Please design a link between a leg strap and a thin metal strut worn on the thigh.

The strut offers an M4 screw with a 7.6 mm button head, 6 mm in from its long edge. The link lies flat on the strut under this head; the screw's axis is the datum. The strap is 25 mm webbing, 1.2 mm thick. It goes round the link outside the strut's edge and returns on itself, so it needs a free way on both faces. The next link sits 71 mm further along the same edge.

The pull reaches 150 N, away from the screw and in toward the thigh, since the strap runs round the leg: it slants 55 to 75 degrees out of the link's plane. Clothing and hands brush past all day, indoors. An exoskeleton has twelve of these, and we make 120 a year.

A triangle suits a link that hangs on one screw and spreads to a strap. The strap's bar lies 19 mm from the screw, 13 mm beyond the strut's edge, so the webbing can pass round it. The window is 27 mm wide, which leaves the strap 1 mm on each side.

The bar is 3 x 3 mm. Held at both ends, it bends with 150 x 27 / 12 = 338 N mm, and a section modulus of 4.5 mm³ gives 75 MPa. As the pull slants, a corner of the bar sees up to 1.41 times that, 106 MPa.

The pull toward the thigh also bends the link's two sides over the strut's edge. Taken as 150 N square to the plate, 12.5 mm from the start of the window, it makes 1875 N mm. The sides are 10.9 mm wide together there, and their 16.4 mm³ give 115 MPa in bending. Both are easy for 7075-T6.

The whole link is 37 mm wide, so neighbours at 71 mm stay well apart. Its hole is 4.5 mm, and the window starts 6.5 mm from the centre, outside the screw's head. Outer corners have radii of 3 and 6 mm for the sake of clothing.

One flat outline in 3 mm plate can be laser cut in batches. Tumbling takes the edge off the bar before anodising, which protects the webbing.

The model, in FreeCAD:

```python
"""Strap ring. A triangle that sits on its screw, with the strap's bar toward +x; 150 N of strap pull make up to 106 MPa in the bar."""

import FreeCAD as App
import Part
from FreeCAD import Vector

CLEAR = {2: 2.4, 3: 3.4, 4: 4.5}
STRAP_RING_T, STRAP_RING_BAR, STRAP_RING_W = 3, 19, 37
STRAP_SLOT = (4, 27)


def prism(points):
    """A plate of the ring's thickness from its corner points."""
    corners = [Vector(x, y, 0) for x, y in points]
    return Part.Face(Part.makePolygon(corners + corners[:1])).extrude(Vector(0, 0, STRAP_RING_T))


def upright(shape):
    """The edges that run along z."""
    return [e for e in shape.Edges if e.BoundBox.ZLength > STRAP_RING_T / 2]


near, far = STRAP_RING_BAR - STRAP_RING_T / 2, STRAP_RING_BAR + STRAP_RING_T / 2

outline = prism([(-10, 0), (near - 3, -STRAP_RING_W / 2), (far, -STRAP_RING_W / 2), (far, STRAP_RING_W / 2), (near - 3, STRAP_RING_W / 2)])
outline = outline.makeFillet(6, [e for e in upright(outline) if e.CenterOfMass.x < -9])
outline = outline.makeFillet(3, [e for e in upright(outline) if e.CenterOfMass.x > 1])

half = STRAP_SLOT[1] / 2
window = prism([(6.5, -7), (near - 3, -half), (near, -half), (near, half), (near - 3, half), (6.5, 7)])
window = window.makeFillet(0.9, upright(window))

hole = Part.makeCylinder(CLEAR[4] / 2, STRAP_RING_T + 2, Vector(0, 0, -1))

ring = outline.cut(window).cut(hole)

result = ring
Part.show(result)
```
